A clip-on bicycle drive hangs on its mount by two of these pins, 600 a year, each fixed in a nylon hand lever that swings it out of its hole to release the drive. Measured along the pin from the mount's flank, the hole is 5.6 mm wide and 7 mm deep, the lever's body begins 11.3 mm outside the flank and is 7 mm thick, its two faces 28° off square to the pin, and between flank and lever the pin passes a guide slot 5.7 mm wide. In rain and road salt each pin must take 100 N square to its length, applied inside the hole, and must find the hole by itself when the lever springs back.

The hole sets the diameter: 5 mm leaves 0.6 mm of play for the lever's swing. The length of 24 mm is made up of 6.5 mm in the hole, 11.3 mm to the lever and 6.2 mm inside it, so the tip stays 0.5 mm off the hole's floor and the middle of the back end 0.8 mm inside the lever's outer face. As the pin crosses the lever at a slant, one side of its chamfered back edge stands about 0.4 mm out of that face, where nothing is in its way.

If the guide slot gave no support, 100 N at about 15 mm from the lever would bend the pin with 1,500 / 12.3 = 122 MPa, which free-cutting 303 stainless stands. That steel also copes with the rain, though road salt may pit it lightly. The pin is turned from bar, parted off and faced.

The rear 7.5 mm is thicker, 5.3 mm, to press into a lever bored 0.1 mm smaller. A short cone leads up to it, and the back edge is chamfered. The tip has a 0.5 mm chamfer to find the hole.

The part in OpenSCAD (millimetres):

```openscad
// Latch pin. z runs from its tip, 6.5 mm inside the mount's flank, toward the lever.

$fn = 96;

latch_d = 5;
latch_l = 24;
latch_nose = 0.5;
latch_shank = [5.3, 16.5];  // diameter, z where it starts

// (diameter, z) points of the outside, z rising
latch_outside = [
    [latch_d - 2 * latch_nose, 0],
    [latch_d, latch_nose],
    [latch_d, latch_shank[1] - 0.5],
    latch_shank,
    [latch_shank[0], latch_l - 0.3],
    [latch_shank[0] - 0.6, latch_l]
];

// A solid turned piece from the (diameter, z) points of its outside, with z rising.
module lathe_part(outside) {
    rotate_extrude()
        polygon([
            [0, outside[0][1]],
            for (p = outside) [p[0] / 2, p[1]],
            [0, outside[len(outside) - 1][1]]
        ]);
}

lathe_part(latch_outside);
```
